Main body of a pluggable optical module, holding ports, optics, board and latch. Millimetres: x from middle, y from front, z from the module's lowest point, 0.6 below this part.

- Cage: width 18.35, finished roof z 10, shoulder y 19.4, tip 72, stop 67.8. Flaps bear at y 38.2 with 90 N.
- LC ports: x ±3.125, z 5.55, 4.69 square, catch y 3.7.
- Receptacles: noses 2.9, barrels 3.5, flanges 4.7 x 0.8 from y 14.2; gasket 11.2 x 4.3 x 0.7 at y 13.4.
- Optical boxes: tops z 8.15, y 19.4 to 31.4, pad 0.8.
- Chips: tops z 5.6, y 44.9, pad 1.6.
- Board: z 3.75 to 4.75, holes 1.3 at x ±6.1, y 53.9.
- Latch arms: x 8.6 to 9.1, z 2.8 to 8.5, stroke 1.5; tips 2.3 high, inner face x 7.9. Pivot pins y 3.3, z 2.3, with 1.12 shanks pressed 1.7 deep.
- Cover: meets at z 2.7; M1.6 screws x ±7.05, y 14.4 and 50. Its saddle block, 11.1 wide, enters at y 8.2 to 16.4 up to z 5.45, and forms the back of the ports' floor. Its rim enters the room with 0.1 play and carries the board.
- Handle pushes 60 N at y 5.4, z 12.
- 100,000 yearly.

Ports, shoulders and stop must keep their places to each other, so one casting holds them all. At 100,000 a year that is hot-chamber zinc, plated with copper and nickel. The roof is cast at z 9.94 to leave room for plating.

Slides form the ports and the flank channels. The ports taper from 4.8 at the mouth to 4.69 at the back. Each latch pocket is cut to x 7.9, which leaves a 0.75 wall at the seam. A notch 2.5 high lets the latch tip through and leaves two shoulders 1.7 high for the flap.

The roof is about 1.0 thick over the optics and drops to z 7.2 as a pedestal over the chips. Two 1.2 pegs locate the board.

A lug 1.3 wide on the rib between the ports takes the handle's push: 60 x 1.0 / 1.58 = 38 MPa at its root. Screw threads and the 1.1 pivot holes are cut after casting.

The model, in CadQuery:

```python
"""Shell."""

import math

import cadquery as cq

WIDTH, HEIGHT, LENGTH = 18.35, 8.5, 72
HALF = WIDTH / 2
BELLY = 1.5  # underside of the body, over the chin
COPPER_UM, NICKEL_UM = 5, 10  # plating of shell and cover
COAT = (COPPER_UM + NICKEL_UM) / 1000
TOP = BELLY + HEIGHT - 4 * COAT  # the plating on roof, belly and both faces of the seam makes up the height
SHOULDER_Y = LENGTH - 52.6
STOP_Y = LENGTH - 4.2  # meets the cage's stop tab
LATCH_Y = STOP_Y - 29.6  # the cage's flaps bear here
CARD_Y = STOP_Y + 2.5
CARD_Z = BELLY + 2.25
CARD_T = 1.0
CARD_TOP = CARD_Z + CARD_T
PLAY = 0.1  # between castings, and round what they hold
SEAM, NOSE_TOP, CHIN_Y, EDGE_R, EDGE_BREAK, NOSE_BREAK = 2.7, 11, 9.2, 0.2, 0.15, 0.3
BLOCK_HALF, BLOCK_Z, FLOOR_END = 7.5, 0.6, 8.1  # the block that holds the ports
WALL_END, HOOD_Z, RECESS_Z, EAR_T = 64, 7.65, 8.3, 0.8
KEY_X, KEY_FROM, KEY_TO = 6.85, 51.2, 69.3
HOOD_SLOT_X, HOOD_SLOT_Y, HOOD_SLOT = 5.4, 69.2, (3, 1.5)
CHANNEL_TOP, CHANNEL_X, POCKET_X = 8.6, 8.5, 7.9
FIT_SHIFT = 7.2  # the latch goes in this far forward, and is then pushed back
NOTCH_H, NOTCH_END = 2.5, LATCH_Y + 2.3
FRONT_HALF, WAIST_HALF, REAR_HALF, POST_L = 7.15, 5.4, 7.8, 3.6  # room inside
LEDGE, LEDGE_Z, PEDESTAL_L, DRAFT, CORE_DRAFT, CORE_R = 0.55, CARD_TOP + 2 * PLAY, 6, 1, 2, 0.4
LUG_W, LUG_Y, LUG_TOP, LUG_FLAT = 1.3, 5.4, 12.3, 0.6  # behind the grip
PORT_PITCH, AXIS_Z, BAY, BAY_DRAFT = 6.25, 5.55, 4.8, 0.25
PORTS, PORT_FLOOR = (-PORT_PITCH / 2, PORT_PITCH / 2), AXIS_Z - 4.69 / 2
LIP_TOP, LIP_GAP, SCOOP_R = 8.7, 3.55, 2
CATCH_FRONT, CATCH_Y, CATCH_Z, CATCH_GAP = 2.8, 3.7, 10, 2.7
RELIEF_W, RELIEF_L, RELIEF_H = 5.85, 2, 1.15
BAY_END, CONTACT_Y = CATCH_Y + 8.7, CATCH_Y + 9.9
MOUTH_Y = CONTACT_Y - 4.05
CASE_D = 2.9
BARREL_D = 3.5
FLANGE_D, FLANGE_AT, FLANGE_T = 4.7, 4.65, 0.8
BOX_H = 5.2
FLANGE_Y = MOUTH_Y + FLANGE_AT
SEAT_END = 16.4
SEAT_HALF = 5.65
GASKET_Y = 13.4
GASKET_SEAT = 4
CHIP_Y = 44.9
CHIP_H = 0.85
PEG_X, PEG_Y, PEG_HOLE, PEG_TIP, PEG_TAPER = 6.1, 53.9, 1.3, 0.4, 0.05
PEG_D = PEG_HOLE - PLAY  # two pegs of the shell, once plated, slip into drilled holes
LANE_HALF = 6.9
BOX_PAD, CHIP_PAD, SQUEEZE = (11.6, 10, 1), (10.6, 4.4, 2), 0.2
CEILING = AXIS_Z + BOX_H / 2 + BOX_PAD[2] * (1 - SQUEEZE)  # the boxes float between two pads
PEDESTAL_Z = CARD_TOP + CHIP_H + CHIP_PAD[2] * (1 - SQUEEZE)  # its pad also holds the board down on the cover's rim
SCREW_X, FRONT_SCREW_Y, POST_Y, RIM_T = 7.05, 14.4, 50, 0.7
SCREWS = [(x, y) for y in (FRONT_SCREW_Y, POST_Y) for x in (-SCREW_X, SCREW_X)]
SCREW_D = 1.6
SCREW_PITCH = 0.35
TAP_DRILL, TAP_DEPTH, DRILL_DEPTH = SCREW_D - SCREW_PITCH, 4.5, 5.2
PIVOT = (3.3, 2.3)
PIVOT_HOLE = 1.1
PIVOT_DEPTH = 1.8
ARM_Z = (SEAM + CHANNEL_TOP) / 2
JOG_Y = 9.65
RAMP_Y = 34.5
DIP_Y = 38.3
FRONT = cq.Plane(origin=(0, 0, 0), xDir=(-1, 0, 0), normal=(0, 1, 0))  # the front face, looking in
ROOF_POCKETS = [  # x, y: halves of the pockets before and behind the pedestal
    [(6.3, SEAT_END + 0.35), (6.3, CHIP_Y - PEDESTAL_L / 2)],
    [(4.6, CHIP_Y + PEDESTAL_L / 2), (4.6, PEG_Y + 1.5), (5.9, PEG_Y + 3), (5.9, WALL_END - 1.2)]]


def outline(shape, corners):
    """A flat shape with rounded corners, drawn on a workplane."""
    points = [cq.Vector(c[0], c[1]) for c in corners]
    for i, corner in enumerate(corners):
        point, radius = points[i], corner[2] if len(corner) > 2 else 0
        back = (points[i - 1] - point).normalized()
        ahead = (points[(i + 1) % len(points)] - point).normalized()
        half_angle = back.getAngle(ahead) / 2
        reach = radius / math.tan(half_angle)
        start = point + back * reach
        shape = shape.lineTo(start.x, start.y) if i else shape.moveTo(start.x, start.y)
        if radius:
            middle = point + (back + ahead).normalized() * (radius / math.sin(half_angle) - radius)
            end = point + ahead * reach
            shape = shape.threePointArc((middle.x, middle.y), (end.x, end.y))
    return shape.close()


def mirrored(half):
    """Corners of one half, and then of the other."""
    return half + [(-x, *rest) for x, *rest in reversed(half) if x]


def level(z):
    """A horizontal workplane."""
    return cq.Workplane("XY", origin=(0, 0, z))


def across(corners, half=HALF):
    """A piece with the given side view (y, z), centred across the width."""
    return outline(cq.Workplane("YZ", origin=(-half, 0, 0)), corners).extrude(2 * half)


def block(x0, x1, y0, y1, z0, z1):
    return cq.Workplane("XY", origin=(x0, y0, z0)).box(x1 - x0, y1 - y0, z1 - z0, centered=False)


def room(inset, front, rear, waist_end=POST_Y + POST_L / 2):
    """Corners of the room inside the shell, with a waist between the screw posts."""
    start, end = POST_Y - POST_L / 2 - inset, waist_end + inset
    return mirrored([(x - inset, y, 0.6) for x, y in [
        (FRONT_HALF, front), (FRONT_HALF, start), (WAIST_HALF, start), (WAIST_HALF, end), (REAR_HALF, end), (REAR_HALF, rear)]])


def oblong(x0, x1, y0, y1):
    return [(x0, y0), (x1, y0), (x1, y1), (x0, y1)]


def cored(corners, plane, depth, angle, radius=0):
    """A hollow or boss with draft, narrowing away from its plane."""
    core = outline(plane, corners).extrude(depth, taper=angle)
    if radius:
        core = core.faces(">Z").edges().fillet(radius)
    return core


def bay_core():
    """The hollow of one LC port: bay, slot for the plug's latch, channel for its ears, and reliefs at the mouth."""
    floor, roof = AXIS_Z - BAY / 2, AXIS_Z + BAY / 2
    bay = cored(mirrored([(BAY / 2, floor, 0.3), (BAY / 2, roof, 0.3)]), cq.Workplane(FRONT), BAY_END, BAY_DRAFT)
    slot = cored(mirrored([(LIP_GAP / 2, AXIS_Z), (LIP_GAP / 2, CATCH_Z)]), cq.Workplane(FRONT), BAY_END, BAY_DRAFT)
    channel = cored(mirrored([(BAY / 2, LIP_TOP), (BAY / 2, NOSE_TOP + 1)]), cq.Workplane(FRONT), FLOOR_END, BAY_DRAFT)
    relief = cored(mirrored([(RELIEF_W / 2, floor), (RELIEF_W / 2, floor + RELIEF_H)]), cq.Workplane(FRONT), RELIEF_L, BAY_DRAFT)
    return bay.union(slot).union(channel).union(relief)


def seat_groove(side, mouth):
    """y, z: the groove across both ports, above or below the axis. It squeezes the gasket only as it shuts; the flange has a deeper slot."""
    seat, slot, back = AXIS_Z + side * GASKET_SEAT / 2, AXIS_Z + side * (FLANGE_D / 2 + PLAY), FLANGE_Y + FLANGE_T
    return [(GASKET_Y - 0.2, mouth), (GASKET_Y - 0.13, seat), (FLANGE_Y - 0.12, seat), (FLANGE_Y - 0.07, slot),
            (back + 0.01, slot), (back + 0.05, mouth + side * 0.3), (back + 0.2, mouth)]


def saddles(rise):
    """Troughs for the receptacles' noses and barrels. They are a little wide, and set off the axis so that their crowns bear."""
    troughs = cq.Workplane("XY")
    for d, start, end in ((CASE_D, BAY_END, FLANGE_Y), (BARREL_D, FLANGE_Y + FLANGE_T / 2, SEAT_END + 1)):
        troughs = troughs.add(
            cq.Workplane("XZ", origin=(0, start, 0))
            .pushPoints([(x, AXIS_Z + rise) for x in PORTS])
            .circle((d + PLAY) / 2)
            .extrude(start - end)
        )
    return troughs


def shell_casting():
    # Body, raised nose and the hood over the card
    shell = across([(CHIN_Y, SEAM), (WALL_END, SEAM), (WALL_END, HOOD_Z, 0.8), (LENGTH, HOOD_Z), (LENGTH, TOP, EDGE_R),
                    (SHOULDER_Y, TOP), (SHOULDER_Y, NOSE_TOP), (CHIN_Y + NOSE_BREAK, NOSE_TOP), (CHIN_Y, NOSE_TOP - NOSE_BREAK)])
    shell = (
        shell.edges()
        .filter(lambda e: abs(e.Center().x) > HALF - 0.01)
        .filter(lambda e: e.Center().z > TOP - 0.01 and e.Length() > 5 or e.Center().y < CHIN_Y + NOSE_BREAK)
        .chamfer(EDGE_BREAK)
    )
    # Stop face, ears, keyway and the two slots in the hood
    shell = shell.cut(across([(STOP_Y, RECESS_Z), (LENGTH - EDGE_BREAK, RECESS_Z), (LENGTH, RECESS_Z - EDGE_BREAK),
                              (LENGTH, TOP), (STOP_Y, TOP)], HALF - EAR_T))
    keyway = [(KEY_X, KEY_FROM, 0.3), (HALF, KEY_FROM), (HALF, KEY_TO + EDGE_R), (HALF - EDGE_R, KEY_TO), (KEY_X, KEY_TO)]
    shell = shell.cut(outline(level(RECESS_Z), keyway).extrude(TOP))
    shell = shell.cut(
        level(HOOD_Z)
        .pushPoints([(-HOOD_SLOT_X, HOOD_SLOT_Y), (HOOD_SLOT_X, HOOD_SLOT_Y)])
        .slot2D(*HOOD_SLOT)
        .extrude(RECESS_Z - HOOD_Z)
    )
    # Port block, scooped to clear the grip
    front_view = mirrored([(BLOCK_HALF, BLOCK_Z, 0.5), (BLOCK_HALF, NOSE_TOP - 0.4), (BLOCK_HALF - 0.4, NOSE_TOP)])
    top_view = mirrored([(BLOCK_HALF, 0, 0.4), (BLOCK_HALF, SHOULDER_Y)])
    ports = (
        outline(cq.Workplane("XZ"), front_view).extrude(-CHIN_Y - NOSE_BREAK)
        .intersect(outline(level(0), top_view).extrude(NOSE_TOP))
        .cut(across([(0, LIP_TOP), (CATCH_FRONT, LIP_TOP, SCOOP_R), (CATCH_FRONT, NOSE_TOP), (0, NOSE_TOP)]))
        .cut(across(oblong(FLOOR_END, SHOULDER_Y, 0, SEAM)))
    )
    shell = shell.union(ports)
    bay = bay_core()
    for x in PORTS:
        shell = shell.cut(bay.translate((x, 0, 0)))
        for x0, x1 in ((-BAY / 2, -CATCH_GAP / 2), (CATCH_GAP / 2, BAY / 2)):
            shell = shell.union(block(x + x0, x + x1, CATCH_FRONT, CATCH_Y, CATCH_Z, NOSE_TOP))
    # Lug that stops the shut bail, and takes the push on its grip
    shell = shell.union(across([(LUG_Y, NOSE_TOP), (FLOOR_END, NOSE_TOP), (LUG_Y + LUG_FLAT, LUG_TOP, 0.5), (LUG_Y, LUG_TOP)], LUG_W / 2))
    # Channels for the slider's arms, latch pockets, and a notch between the latch shoulders
    for side in (-1, 1):
        channel = [(side * x, y) for x, y in [
            (BLOCK_HALF, CHIN_Y), (BLOCK_HALF, JOG_Y + 0.5), (CHANNEL_X, JOG_Y + 1.6), (CHANNEL_X, RAMP_Y - FIT_SHIFT),
            (POCKET_X, DIP_Y - FIT_SHIFT - 1), (POCKET_X, LATCH_Y), (HALF - EDGE_R, LATCH_Y), (HALF, LATCH_Y + EDGE_R), (HALF, CHIN_Y)]]
        shell = shell.cut(outline(level(SEAM), channel).extrude(CHANNEL_TOP - SEAM))
        shell = shell.cut(block(*sorted((side * POCKET_X, side * HALF)), LATCH_Y, NOTCH_END, ARM_Z - NOTCH_H / 2, ARM_Z + NOTCH_H / 2))
    # Room for board and optics, with a ledge over the board and a pedestal over the chips
    shell = shell.cut(cored(room(0, SEAT_END, CARD_Y), level(SEAM), LEDGE_Z - SEAM, CORE_DRAFT))
    ledge = room(LEDGE, SEAT_END + 0.15, WALL_END - RIM_T, waist_end=PEG_Y + PEG_D / 2)
    shell = shell.cut(cored(ledge, level(LEDGE_Z), PEDESTAL_Z - LEDGE_Z, CORE_DRAFT))
    for half in ROOF_POCKETS:
        corners = mirrored([(x, y, 0.6) for x, y in half])
        shell = shell.cut(cored(corners, level(PEDESTAL_Z), CEILING - PEDESTAL_Z, CORE_DRAFT, CORE_R))
    # Pegs that locate the board and take the connector's push and pull
    peg = turned([(0, LEDGE_Z), (PEG_D / 2, LEDGE_Z), ((PEG_D - PEG_TAPER) / 2, CARD_Z), (PEG_TIP, CARD_Z - PEG_TIP), (0, CARD_Z - PEG_TIP)])
    for x in (-PEG_X, PEG_X):
        shell = shell.union(peg.translate((x, PEG_Y, 0)))
    # Lands over the board's bare edges, which keep its tracks off the rear wall
    for side in (-1, 1):
        shell = shell.union(block(*sorted((side * LANE_HALF, side * REAR_HALF)), WALL_END - RIM_T, WALL_END, CARD_TOP + PLAY, LEDGE_Z))
    # Seat of the receptacles: room for the cover's saddle block, groove and upper saddles
    seat = across([(FLOOR_END, SEAM), (FLOOR_END, PORT_FLOOR + PLAY), (BAY_END, PORT_FLOOR + PLAY), (BAY_END, AXIS_Z),
                   *seat_groove(1, AXIS_Z), (SEAT_END + 1, AXIS_Z), (SEAT_END + 1, SEAM)])
    seat = seat.intersect(cored(oblong(-SEAT_HALF, SEAT_HALF, 0, SHOULDER_Y), level(SEAM), HEIGHT, DRAFT))
    shell = shell.cut(seat)
    for trough in saddles(-PLAY / 2).solids().vals():
        shell = shell.cut(cq.Workplane(obj=trough))
    return shell


def drilled(d, depth):
    """A blind hole along z, with the drill's point."""
    return turned([(0, 0), (d / 2, 0), (d / 2, depth), (0, depth + 0.3 * d)])


def turned(profile):
    """A round piece about z, from its corners (r, z)."""
    return cq.Workplane("XZ").polyline(profile).close().revolve(360, (0, 0, 0), (0, 1, 0))


shell = shell_casting()
shell = shell.cut(level(SEAM).pushPoints(SCREWS).circle(SCREW_D / 2).extrude(TAP_DEPTH))
for x, y in SCREWS:
    shell = shell.cut(drilled(TAP_DRILL, DRILL_DEPTH).translate((x, y, SEAM)))
for side in (-1, 1):
    pivot = drilled(PIVOT_HOLE, PIVOT_DEPTH).rotate((0, 0, 0), (0, 1, 0), -side * 90)
    shell = shell.cut(pivot.translate((side * BLOCK_HALF, *PIVOT)))

result = shell
```
